The display of a flow meter needs a front that hides the circuit board and frames the picture. The board is round, 61 mm across; take its front surface as z = 0 and its centre as the origin.

An LCD module 38 x 28 mm and 5 mm high sits at the centre; a field of 32 x 23 must stay visible. Three keys on the board lie 24 mm from the centre, at 24° either side of straight down and straight down. They are pressed with a pen's tip, once the cover that holds the window is unscrewed. Two M3 screws at x = ±26.5 pass through into spacers behind the board, and they should hold this piece too. Their heads are 2.4 high.

A window ring passes in front: nothing, heads included, may rise above z = 11. The glass must not be squeezed. It lives behind a sealed window, at up to 70 °C. Yearly need: 3,000.

There is hardly any load, so an ABS moulding does. It has one 2 mm wall, draft on the bosses and no undercuts.

The plate is a 61 mm disc with its underside at z = 5.4, which clears the LCD by 0.4. Its front is at 7.4; with the screw heads that makes 9.8, inside the limit of 11.

Two hollow bosses, 6.4 mm across at the board and 6.7 at the plate, stand on the board round the screws. They carry the clamping force straight down, so none of it reaches the glass. The screw holes are 3.4.

The window is 32 x 23. The three key holes are 4.8 across and about 10 apart: wide enough for a pen's tip, with 5 mm of plate between two keys.

The model, in CadQuery:

```python
"""Faceplate. Stands on the display board on two bosses, and frames the LCD."""

from math import cos, radians, sin
import cadquery as cq

CLEARANCE = {3: 3.4, 4: 4.3, 5: 5.5}
RIB_R = 26.5
BOARD_D = 61
OPENING = (32, 23)
FASCIA_H, FASCIA_WALL, KEY_R, KEY_ANGLES, KEY_HOLE = 7.4, 2, 24, (-114, -90, -66), 4.8  # the keys are pressed with the cover off


def polar(r, angle):
    return r * cos(radians(angle)), r * sin(radians(angle))


BOARD_SCREWS = [(side * RIB_R, 0) for side in (-1, 1)]

under = FASCIA_H - FASCIA_WALL
bosses = cq.Workplane("XY").pushPoints(BOARD_SCREWS).eachpoint(
    lambda loc: cq.Solid.makeCone(3.2, 3.35, under).moved(loc)
)
plate = (
    cq.Workplane("XY", origin=(0, 0, under))
    .circle(BOARD_D / 2)
    .rect(*OPENING)
    .pushPoints([polar(KEY_R, angle) for angle in KEY_ANGLES])
    .circle(KEY_HOLE / 2)
    .extrude(FASCIA_WALL)
    .union(bosses)
    .faces(">Z")
    .workplane(origin=(0, 0, FASCIA_H))
    .pushPoints(BOARD_SCREWS)
    .hole(CLEARANCE[3])
)

result = plate
```
